- An outrigger on a gantry carriage. It reaches back over the beam, carries the electrical box and wire supply, and tows the long cable chain.
- Distances run from its front end, at the carriage plate's front face. The plate is 29 thick there and 280 wide, and its top edge is level with this part's underside.
- On top: a box of about 30 kg centred at 315, with feet 360 apart along and 100 across; a wire spool of 17 kg at 725, on two screws 50 apart along, 45 right of the middle; a wire feeder of 4 kg at 1005, on two screws 170 apart along, 40 left of the middle; cable clamps at 1165 and 1615, each on two screws, 20 and 60 right of the middle. Left and right are as seen from the front end, looking back.
- Underneath: the chain's end, 200 wide, centred at 2035, with two screws 160 apart. It adds about 20 kg.
- The beam's top lies 140 below the underside.
- A gusset under the root is available.
- Spatter and dust.
- One per gantry, 20 a year.

With everything aboard, the root carries about 1.1 kN m, some two fifths of it from the member's own weight. A hollow section 160 × 80 with 6 mm walls has about 2.8 × 10⁶ mm⁴ about its flat axis, so the stress is near 16 MPa. Being closed, it also resists the twist from equipment that sits off its middle.

I lay the section flat. The 160 width gives the box's feet and the cable clamps a surface to stand on, and still lands inside the carriage plate's 280. It is sawn to 2160, which leaves 25 mm past the chain's end.

All equipment is held by M6 threads cut straight into the 6 mm wall, one diameter deep, drilled in a jig. The top takes the box, spool, feeder and clamps, and the underside takes the chain. Mild steel is enough and welds readily to the carriage. Its open ends are to be capped.

The model, in FreeCAD:

```python
"""Platform. Carries junction box and spool, and drives the long chain."""

import FreeCAD as App
import Part
from FreeCAD import Vector

T3 = 2.66
FACED = 25
BEAM_Y = -1050
RAIL = {  # width, height, hole pitch, screw, counterbore and its depth, block height, width and length, its hole pitches, thread and depth
    45: dict(w=45, h=38, pitch=105, screw=12, cb=20, sink=17, top=70, bw=86, bl=140, bx=60, by=60, thread=10, deep=17),
    35: dict(w=34, h=29, pitch=80, screw=8, cb=14, sink=12, top=55, bw=70, bl=112, bx=50, by=50, thread=8, deep=13)}
X_STRIP_T = 20
CARRIAGE_Y = BEAM_Y - X_STRIP_T - RAIL[45]["top"]  # the guide blocks' seat, milled 4 deep into the carriage plate's back
PLATFORM_W = 160
PLATFORM_H = 80
PLATFORM_WALL = 6
PLATFORM_Z = 4350
PLATFORM_L = 2160
BOX_D = 260
BOX_Y = -850
BOX_FEET = [(x, z) for x in (-180, 180) for z in (80, 180)]
SPOOL_Y = -440
SPOOL_FEET = [(-25, 30), (25, 30)]
PUSHER_AT = (-40, -160)
PUSHER_SCREWS = [(0, -85), (0, 85)]
PLATFORM_CLIPS = (450, 0)
CLIP_SCREWS = [(20, 0), (60, 0)]
LINK = 100
LINK_H = 60
CHAIN_END = 25
TRAY_Y = 870
TRAY_Z = 3890
X_CHAIN = dict(w=200, r=(PLATFORM_Z - TRAY_Z - T3 - LINK_H) / 2, fixed=9, moving=39)  # width, bend radius, links in each run


def shifted(points, x=0, y=0):
    return [(u + x, v + y) for u, v in points]


def holes(shape, points, d, z0, z1):
    """Takes holes of diameter d out of the shape, from z0 to z1."""
    return shape.cut([Part.makeCylinder(d / 2, abs(z1 - z0), Vector(x, y, min(z0, z1))) for x, y in points])


def rounded_bar(w, h, r, length):
    """A bar along y, centred on the y axis, with its long edges rounded."""
    bar = Part.makeBox(w, length, h, Vector(-w / 2, 0, -h / 2))
    return bar.makeFillet(r, [e for e in bar.Edges if abs(e.CenterOfMass.y - length / 2) < 0.001])


def hollow_section(w, h, wall, length):
    outer = rounded_bar(w, h, corner(wall), length)
    inner = rounded_bar(w - 2 * wall, h - 2 * wall, corner(wall) - wall, length)
    return outer.cut(inner)


def corner(wall):
    return min(2 * wall, 10) if wall < 8 else 2 * wall


def chain_screws(chain, run):
    """The two screws of an end link, along and across the chain."""
    return [(CHAIN_END - LINK * chain[run], side * (chain["w"] / 2 - 20)) for side in (-1, 1)]


PLATFORM_Y = CARRIAGE_Y - FACED
PLATFORM_BOX = [(BOX_D / 2 - z, BOX_Y - PLATFORM_Y - x) for x, z in BOX_FEET]
PLATFORM_SPOOL = [(v + 15, SPOOL_Y - PLATFORM_Y + u) for u, v in SPOOL_FEET]
PLATFORM_TOP = PLATFORM_BOX + PLATFORM_SPOOL + shifted(PUSHER_SCREWS, PUSHER_AT[0], PUSHER_AT[1] - PLATFORM_Y) + [p for y in PLATFORM_CLIPS for p in shifted(CLIP_SCREWS, 0, y - PLATFORM_Y)]
PLATFORM_CHAIN = [(0, TRAY_Y - PLATFORM_Y + v) for _, v in chain_screws(X_CHAIN, "moving")]

tube = hollow_section(PLATFORM_W, PLATFORM_H, PLATFORM_WALL, PLATFORM_L)
tube = holes(tube, PLATFORM_TOP, 6, 0, PLATFORM_H)
tube = holes(tube, PLATFORM_CHAIN, 6, 0, -PLATFORM_H)

result = tube
Part.show(result)
```
